Inside a bench sonicator, this part divides the wet, noisy sample chamber from the mains generator above. Positions are (x, y) in mm: x from the centreline, y from the cabinet's front face.

- Fill a steel shell, 317.6 mm square inside with 10 mm corners and 260 mm open at the back, flush with its top edge. A plastic frame, about 309 mm square, stands on it.
- Pass a tube's 60 mm spigot at (0,135). The tube's 63 mm shoulder brings down 14 N.
- Hold from below, with M4 screws: pillars at x ±142, y 60 and 280; heat sink at (−25,190), (−25,265).
- Hold boards on M3 standoffs at (−128,60), (−38,60), (−128,130), (−38,130), (−128,270), (−47,270), and at x 50 and 120, y 165 and 225.
- Hold coils on M5 studs at (12,60), (92,75).
- Hold a lamp underneath: M3 at (30,262), (110,262), wires at (70,262).
- Take a cable grommet, 8 mm hole, at (120,135).
- Weigh at least 7 kg/m² against noise.
- Yearly need: 1,500.

This is a deck with many fixings and a closed edge, so I make it a shallow pan in 1.2 mm mild steel, laser-cut, bent and powder-coated after welding. At 1.2 × 7.85 = 9.4 kg/m² it meets the noise figure.

All four edges turn down 12 mm and lie against the shell for spot welds, the rear one only at its ends. Turned up, they would stand above the shell's edge. Each flange stops 14 mm from the neighbouring wall, 4 mm before the shell's round corner begins, and 1.5 mm relief slots keep the bend from tearing the sheet.

The tube's hole is 60.4 mm, which gives its spigot 0.2 mm a side and leaves the 63 mm shoulder a 1.3 mm ledge all round.

Twelve 4.2 mm holes take pressed-in standoffs and lamp nuts, and two of 5 mm take the coil studs, so nobody has to hold a nut on the far side. Six 4.5 mm holes pass the M4 screws from below.

The model, in OpenSCAD:

```openscad
// Partition.

$fn = 96;

WIDTH = 320;
DEPTH = 320;
SHEET = 1.2;
BEND_R = 1.2;
ROLL_R = 10;
INSIDE = WIDTH / 2 - SHEET;
FOOT_H = 8;
FLOOR_Z = 20;
AXIS_Y = 135;
CLEAR_4 = 4.5;
CLINCH_3 = 4.2;  // hole
PAN_FLANGE = FLOOR_Z - FOOT_H;
PAN_EAR = 14;
RELIEF = 1.5;
PILOT_D = 60;
PILLARS = [for (x = [-142, 142], y = [60, 280]) [x, y]];
POWER_AT = [-133, 55];
POWER_HOLES = [[5, 5], [95, 5], [5, 75], [95, 75], [5, 215], [86, 215]];
CONTROL_AT = [45, 160];
CONTROL_SIZE = [80, 70];
CONTROL_HOLES = [for (x = [5, CONTROL_SIZE[0] - 5], y = [5, CONTROL_SIZE[1] - 5]) [x, y]];
STANDOFFS = concat(
    [for (p = POWER_HOLES) POWER_AT + p],
    [for (p = CONTROL_HOLES) CONTROL_AT + p]
);
SINK_X = -40;
SINK_Y = 175;
SINK_L = 105;
SINK_LEG = [11, 19];
SINK_FEET = [for (y = [15, SINK_L - 15]) [(SINK_LEG[0] + SINK_LEG[1]) / 2, y]];
COILS = [[12, 60], [92, 75]];
GROMMET_AT = [120, 135];
LAMP_AT = [70, 262];
LAMP_SCREWS = [-40, 40];
eps = 0.01;

holes = [
    [PILOT_D + 0.4, [[0, AXIS_Y]]],
    [CLEAR_4, concat(PILLARS, [for (p = SINK_FEET) [SINK_X, SINK_Y] + p])],
    [CLINCH_3, concat(STANDOFFS, [for (x = LAMP_SCREWS) LAMP_AT + [x, 0]])],
    [5, COILS],
    [8, [GROMMET_AT]],
    [12, [LAMP_AT]]
];

flange = 2 * (INSIDE - PAN_EAR);

function arc(c, r, a0, a1, n = 24) =
    [for (i = [0:n]) let (a = a0 + (a1 - a0) * i / n) c + r * [cos(a), sin(a)]];

module barrel(d, z0, z1, at = [[0, 0]]) {
    for (p = at)
        translate([p[0], p[1], z0])
            cylinder(d = d, h = z1 - z0);
}

// Bent sheet along y, its heel on the y axis, foot toward +x and upright toward +z.
module angle(foot, upright, length) {
    bend = [SHEET + BEND_R, SHEET + BEND_R];
    rotate([90, 0, 0])
        linear_extrude(height = length, center = true)
            polygon(concat(
                [[foot, 0], [foot, SHEET]],
                arc(bend, BEND_R, 270, 180),
                [[SHEET, upright], [0, upright]],
                arc(bend, BEND_R + SHEET, 180, 270)
            ));
}

module blank() {
    difference() {
        offset(r = ROLL_R)
            square(2 * INSIDE - 0.4 - 2 * ROLL_R, center = true);
        for (a = [0:90:270])
            rotate(a)
                translate([INSIDE, 0])
                    square([8, flange + 2 * RELIEF], center = true);
    }
}

difference() {
    translate([0, DEPTH / 2, 0]) {
        translate([0, 0, -SHEET])
            linear_extrude(height = SHEET)
                blank();
        for (a = [0:90:270])
            rotate(a)
                translate([INSIDE, 0, 0])
                    rotate([0, 180, 0])
                        angle(5, PAN_FLANGE, flange);
    }
    for (h = holes)
        barrel(h[0], -SHEET - eps, eps, h[1]);
}
```
